A pipette's dose is trimmed by raising or lowering a stop in the neck of its handle. This part is that stop. Heights are from the lower end of the neck's thread.

- Neck: M18 x 0.75 female thread from 0 to 7 mm, then a plain well, 18.5 to 18.6 mm across, open at the top about 15 mm up. Below 0 the bore is 17 mm.
- A sprung cup, its rim 16.5 mm across, pushes up on the part's lower face with 9 to 12 N. That face is at 1.5 mm normally and must move 1.5 mm either way.
- A plunger stem, 10.2 mm across, slides through and needs guiding.
- It is turned from above with the stem in place, and must not creep in use.
- Liquid must not get past it into the thread.
- Steam at 121 °C. 20,000 a year.

Two turns each way give the 1.5 mm. With 7 mm of thread on the nut, 4 mm is still engaged at the highest setting.

Creep and leakage have one answer. A groove in the plain head holds a 16 x 1.5 O-ring, which the well squeezes to about 1.28 mm, some 15%. It drags on the wall and shuts off the thread below.

I mould the nut in PVDF, which bears the steam. Two jaws form thread and groove. They part on two flats, 16.4 mm apart and deeper than the thread's root, so flash there can't touch the neck's thread.

The upper bore is 10.6 mm and guides the stem. The lower bore is 13 mm, which leaves a wide ring for the cup's rim. Four open slots in the top, 2 mm wide and 1.5 mm deep, take a forked face spanner beside the stem.

The part in build123d (millimetres):

```python
"""Calibration nut. A threaded ring that guides the stem. The friction ring in its head shuts the well, and open slots take a face spanner.
Heights here are from the nut's lower face, which normally stands 1.5 mm above the lower end of the neck's thread."""

from math import radians, tan
from build123d import *

DRAFT = 0.5
LEAN = tan(radians(DRAFT))
PLAY = 0.2  # a side, between mouldings that slide
LEAD_IN = 0.3
BASE = (Align.CENTER, Align.CENTER, Align.MIN)
WALL = 2.5
STEM_D = 10.2
NUT_D = 18
NUT_THREAD_L = 7
NUT_H = 12.5
NUT_FLATS, NUT_BORE, KEY_SLOT = 16.4, 13, (2, 1.5)
RING_BORE, RING_CORD, GROOVE_Z, GROOVE_W = 16, 1.5, 9.2, 2

bore, r = STEM_D / 2 + PLAY, NUT_D / 2
with BuildPart() as nut:
    with BuildSketch(Plane.XZ):
        Polygon((NUT_BORE / 2, 0), (r - LEAD_IN, 0), (r, LEAD_IN), (r, NUT_H), (bore + (NUT_H - NUT_THREAD_L) * LEAN, NUT_H),
                (bore, NUT_THREAD_L + 1), (NUT_BORE / 2 - PLAY, NUT_THREAD_L), align=None)
        with Locations((RING_BORE / 2, GROOVE_Z)):
            Rectangle(RING_CORD, GROOVE_W, align=(Align.MIN, Align.CENTER), mode=Mode.SUBTRACT)
    revolve()
    with GridLocations(NUT_FLATS + WALL, 0, 2, 1):  # flats keep the flash clear of the handle's thread
        Box(WALL, NUT_D, NUT_THREAD_L, align=BASE, mode=Mode.SUBTRACT)
    with Locations((0, 0, NUT_H - KEY_SLOT[1])), PolarLocations(0, 2, angular_range=180):
        Box(2 * NUT_D, *KEY_SLOT, align=BASE, mode=Mode.SUBTRACT)

result = nut.part
```
